Design the piece that ties the lower part of a sheet-metal housing to the column of a robot. A lift belt runs inside the housing and must pass freely.

Datum: the column's rear face on its middle plane; distances go rearward from there.
- Column: two M4 threads in the rear face, 9 mm left and right of the middle, at one height.
- Housing: its side walls are 1.5 mm thick, with inner faces 49.5 mm from the middle. Each has a hole for an M4 × 8 button screw 36 mm back, at the same height as the column's threads.
- Belt: 15 mm wide on the middle plane. Its two strands lie between 13 and 48 mm back.
- An energy chain comes down to 18 mm above the screws' level.
- A person may shove the housing sideways with 100 N.
- 100 a year.

The belt takes the middle, so the bracket is a U. Its base lies on the column and two arms spread round the belt to the housing walls. All of this is one flat outline, which a laser cuts from 10 mm aluminium plate. The holes are drilled afterwards and the piece is powder-coated.

The base is 8 mm thick. With 4 mm screw heads on it, 1 mm is left to the belt's front strand, so it cannot grow. A 100 N shove at the arm's screw, 32 mm from the middle of the base, bends that section with 3.2 N·m. At the screw holes, where 5.5 mm of its 10 mm height is left, that is 55 MPa, low for 6061-T6.

The arms end in pads 13 mm wide, flat against the housing. That is enough for a blind M4 thread with 4 mm left behind it, so no screw tip points at the belt. The 10 mm plate leaves 13 mm under the chain at its lowest.

CAD program (build123d, mm):

```python
"""Housing bracket. y points rearward and z up; the column's rear face lies at y = 46, and the screws' level at z = 455."""

import math
from collections import namedtuple
from build123d import *

WEB_BACK = 46
HOUSING_HALF = 51
HOUSING_T = 1.5
HOUSING_SCREW_Y = 82
BRACKET_Z, CHAIN_Z = 455, 944
LIFT_RANGE = (-589, 61)
BUFFER_H = 6
TORSO_Z = 1188
CHEEK_HALF = 76
X, Y, Z = Vector(1, 0, 0), Vector(0, 1, 0), Vector(0, 0, 1)
CUT = Mode.SUBTRACT
HUNG = (Align.CENTER, Align.CENTER, Align.MAX)
PITCH = {2.5: 0.45, 3: 0.5, 4: 0.7, 5: 0.8, 6: 1, 8: 1.25, 20: 2.5}
CLEARANCE = {2.2: 2.5, 2.5: 2.9, 2.9: 3.3, 3: 3.4, 4: 4.5, 4.2: 4.7, 5: 5.5, 6: 6.6, 8: 9}
COUNTERBORE = {2.2: 4.7, 2.5: 5.2, 2.9: 6.2, 3: 6.2, 4: 7.6, 4.2: 9, 5: 9.5, 6: 11, 8: 14.5}
CAP, BUTTON, SUNK, TAPPING = "ISO4762", "ISO7380", "ISO10642", "TAPPING"


def both(half):
    return -half, half


def grid(xs, ys, zs):
    listed = lambda v: v if isinstance(v, (tuple, list)) else [v]
    return [(x, y, z) for x in listed(xs) for y in listed(ys) for z in listed(zs)]


def facing(way, points):
    """Places whose z points along the way."""
    return [Location(Plane(origin=p, z_dir=way)) for p in points]


class Screws(namedtuple("Screws", "standard d length grip places")):
    """A set of like screws. Each place is the middle of the face under the head; the thread begins one grip below it."""

    def at(self, *frames):
        return self._replace(places=[frame * place for frame in frames for place in self.places])


HOUSING_SIDE = {z: Screws(BUTTON, 4, 8, HOUSING_T, [p for s in (1, -1) for p in facing(X * s, [(s * HOUSING_HALF, HOUSING_SCREW_Y, z)])]) for z in (BRACKET_Z, CHAIN_Z)}
STOP_BAR_TOP = TORSO_Z - CHEEK_HALF + LIFT_RANGE[0] - BUFFER_H
WEB_FIX = {z: Screws(CAP, 4, 16, 8, facing(Y, grid(both(9), WEB_BACK + 8, z))) for z in (BRACKET_Z, STOP_BAR_TOP - 8)}


def holes(places, d, top, bottom, mode=CUT):
    with Locations(*[place * Pos(0, 0, top) for place in places]):
        Cylinder(d / 2, top - bottom, align=HUNG, mode=mode)


def outline(corners):
    """A closed outline through corners (u, v) or (u, v, radius)."""
    with BuildSketch() as sketch:
        area = sum(a[0] * b[1] - a[1] * b[0] for a, b in zip(corners, corners[1:] + corners[:1]))
        Polygon(*[c[:2] for c in (corners if area > 0 else corners[::-1])], align=None)
        for radius in sorted({c[2] for c in corners if len(c) > 2}):
            fillet([v for v in sketch.vertices() if any(c[2:] == (radius,) and math.dist(c[:2], (v.X, v.Y)) < 1e-6 for c in corners)], radius)
    return sketch.sketch


def mirrored(half):
    """Corners on the side of +u, closed by their mirror image."""
    return half + [(-c[0], *c[1:]) for c in half[::-1]]


def prism(shape, way, span, mode=Mode.ADD):
    """Extrudes a sketch or a list of corners: (y, z) along X, (x, z) along Y, (x, y) along Z."""
    plane = Plane.YZ if way == X else Plane.XZ if way == Y else Plane.XY
    sketch = outline(shape) if isinstance(shape, list) else shape
    extrude(Pos(way * min(span)) * (plane * sketch), amount=abs(span[1] - span[0]), dir=way, mode=mode)


def clear(screws, sink=0, depth=None):
    """Clearance holes, with a counterbore of that depth or with the countersink of their heads."""
    holes(screws.places, CLEARANCE[screws.d], max(sink, 0.5), -(depth or screws.grip))
    if screws.standard == SUNK:
        head, hole = 1.12 * screws.d + 0.02, CLEARANCE[screws.d] / 2
        with Locations(*[place * Pos(0, 0, 0.5) for place in screws.places]):
            Cone(hole, head + 0.5, head + 0.5 - hole, align=HUNG, mode=CUT)
    elif sink:
        holes(screws.places, COUNTERBORE[screws.d], sink, 0)


def thread(screws, through=None, core=True):
    """Tapped holes, blind or through that thickness; pilot holes for screws that cut their own thread."""
    top, tip = 0.5 - screws.grip, -screws.length
    if screws.standard == TAPPING:
        holes(screws.places, round(0.78 * screws.d, 1), top, tip - 1)
    elif through:
        holes(screws.places, screws.d, top, -screws.grip - through)
    else:
        pitch = PITCH[screws.d]
        holes(screws.places, screws.d, top, tip - 1.6 * pitch)
        if core:
            holes(screws.places, screws.d - pitch, top, tip - 3.6 * pitch)


inner = HOUSING_HALF - HOUSING_T
with BuildPart() as bracket:
    prism(mirrored([(20, WEB_BACK + 8, 4), (inner - 13, 68, 6), (inner - 13, 90, 2), (inner, 90, 2), (inner, 62, 6), (26, WEB_BACK, 6)]), Z, (BRACKET_Z - 5, BRACKET_Z + 5))
    clear(WEB_FIX[BRACKET_Z])
    thread(HOUSING_SIDE[BRACKET_Z])

result = bracket.part
```
